Inside a glove box, a four-sided frame round a transfer doorway carries the inner door. This upright takes the door's hinges and clamps the frame to the wall.

Datum: mid-length, the outer edge and the face toward the door.
- The doorway begins 20 mm from the outer edge and must stay clear.
- Corner pieces are 280 mm apart; their legs, 16.7 x 8.7 x 22 mm, are bonded inside with 0.15 mm all round.
- M4 x 20 screws with 7.6 mm heads, at ±70 mm and 8.5 mm inward, are driven from the door side. Behind the jamb each crosses an 8 mm spacer to a nut whose thread starts 14.5 mm from the jamb's back. Load 132 N each.
- Hinges on the outer edge: 3 mm blind rivets at ±89 and ±115 mm, 6 mm back.
- The door seal touches the 7 mm next to the doorway.
- Door up to 1 kg; 200 a year.

The screws settle how this bar is drilled. If their heads sat on the face toward the door, a 20 mm screw would never reach the nut's thread. So 8.5 mm holes in that face let the heads through, and they bear on the back wall round 5 mm holes. That leaves 18.5 mm of screw behind the jamb and 4 mm in the thread. The heads also sink out of the door's way.

The access holes end 7.25 mm from the doorway, just outside the seal's strip, which stays smooth.

The bar is a 20 x 12 mm tube of extruded 6063-T6 with 1.5 mm walls and a 17 x 9 mm hollow for the bonded legs. I cut it from a glazing section and mill the lips off along the whole length, which keeps the doorway clear and saves a separate die. Four 3.1 mm holes in the outer edge take the hinge rivets. The finished bar is anodised.

CAD program (CadQuery, mm):

```python
"""Hinge jamb."""

import cadquery as cq

CORE, DOOR_T, EDGE_R = 20, 12, 1.5
WALL = 1.5
CH_H = 320
MOUNTS_UP = (-70, 70)
MOUNT_LINE = 8.5
MOUNT_HOLE = 5
HINGE_PLACES, HINGE_PITCH, HINGE_RIVET = (-102, 102), 26, 3
HEAD_M4 = 8.5
RIVET_PLAY = 0.1


def pairs(centres, pitch):
    return [c + side * pitch / 2 for c in centres for side in (-1, 1)]


def jamb_holes(body, places):
    """The screw heads pass through the front wall and bear on the back one."""
    points = [(MOUNT_LINE, z) for z in places]
    return (
        body.copyWorkplane(cq.Workplane("XZ"))
        .pushPoints(points)
        .circle(HEAD_M4 / 2)
        .cutBlind(-2 * WALL)
        .copyWorkplane(cq.Workplane("XZ", origin=(0, DOOR_T, 0)))
        .pushPoints(points)
        .circle(MOUNT_HOLE / 2)
        .cutBlind(2 * WALL)
    )


def door_bar(length):
    bore = cq.Workplane("XY", origin=(CORE / 2, DOOR_T / 2, 0)).box(
        CORE - 2 * WALL, DOOR_T - 2 * WALL, length
    )
    return (
        cq.Workplane("XY")
        .box(CORE, DOOR_T, length, centered=(False, False, True))
        .edges("|Z and <X")
        .fillet(EDGE_R)
        .cut(bore)
    )


side = CH_H

result = (
    jamb_holes(door_bar(side - 2 * CORE), MOUNTS_UP)
    .copyWorkplane(cq.Workplane("YZ"))
    .pushPoints([(DOOR_T / 2, z) for z in pairs(HINGE_PLACES, HINGE_PITCH)])
    .circle((HINGE_RIVET + RIVET_PLAY) / 2)
    .cutBlind(2 * WALL)
)
```
